- Main wheel tyre for a 2.9 kg training drone that lands vertically and taxis on mown grass.
- Datum: the wheel's axle and mid-plane. The axle stands 51 mm above the ground.
- Hub: two plastic halves that close on the tyre from both sides and are glued. Barrel 42 mm in diameter, 21.6 mm between the flanges; flanges 51 mm in diameter, 24 mm over their outer faces.
- Load: 43 N at a 3 g touchdown, about 12 N standing.
- The wheel is undriven and has no brake.
- Every gram counts, as the wheels fly along.
- Two a drone, 6,000 a year.

A wheel that spends its life in the air should weigh almost nothing, yet be large enough to roll over grass. Solid moulded foam does this. It can't puncture, and it gives a little at touchdown.

The axle's height sets the diameter at 102 mm. The width is 30 mm, which spreads the load on soft ground and lets the tyre stand 3 mm proud of the hub on each side, so the flanges stay clear of the turf.

The foot of the section fills the hub: 21.6 mm wide down to the 42 mm barrel, so the two flanges trap it as they close. Outside the flanges the tyre widens, with 0.2 mm of clearance over their rims.

The outer shoulders are rounded to 13 mm. Six shallow tread grooves, about 0.5 mm deep, run round the shoulders, three on each side. The mould parts at the crown.

The model, in FreeCAD:

```python
"""Tyre."""

import FreeCAD as App
import Part
from FreeCAD import Vector
from math import cos, radians, sin

SIDES = (-1, 1)  # left, right
THIN_WALL = 1.2
WHEEL_D, WHEEL_W, RIM_D, BARREL_D, HUB_W = 102, 30, 51, 42, 24


def line(x0, z0, x1, z1):
    return Part.LineSegment(Vector(x0, 0, z0), Vector(x1, 0, z1)).toShape()


def corner(x, z, r, start):
    """Quarter arc about (x, z), clockwise from the start angle."""
    points = [
        Vector(x + r * cos(radians(a)), 0, z + r * sin(radians(a)))
        for a in (start, start - 45, start - 90)
    ]
    return Part.Arc(*points).toShape()


seat = HUB_W / 2 - THIN_WALL
bore = BARREL_D / 2
inner = RIM_D / 2 + 0.2
outer = WHEEL_D / 2
top = WHEEL_W / 2

section = Part.Face(Part.Wire([
    line(bore, -seat, bore, seat),
    line(bore, seat, inner, seat),
    line(inner, seat, inner, top - 4),
    corner(inner + 4, top - 4, 4, 180),
    line(inner + 4, top, outer - 13, top),
    corner(outer - 13, top - 13, 13, 90),
    line(outer, top - 13, outer, 13 - top),
    corner(outer - 13, 13 - top, 13, 0),
    line(outer - 13, -top, inner + 4, -top),
    corner(inner + 4, 4 - top, 4, -90),
    line(inner, 4 - top, inner, -seat),
    line(inner, -seat, bore, -seat),
]))

# tread grooves
for a in (35, 50, 65):
    for s in SIDES:
        center = Vector(outer - 13 + 13.4 * cos(radians(a)), 0, s * (2 + 13.4 * sin(radians(a))))
        circle = Part.Circle(center, Vector(0, -1, 0), 0.9).toShape()
        section = section.cut(Part.Face(Part.Wire([circle])))

result = section.Faces[0].revolve(Vector(0, 0, 0), Vector(0, 0, 1), 360)
Part.show(result)
```
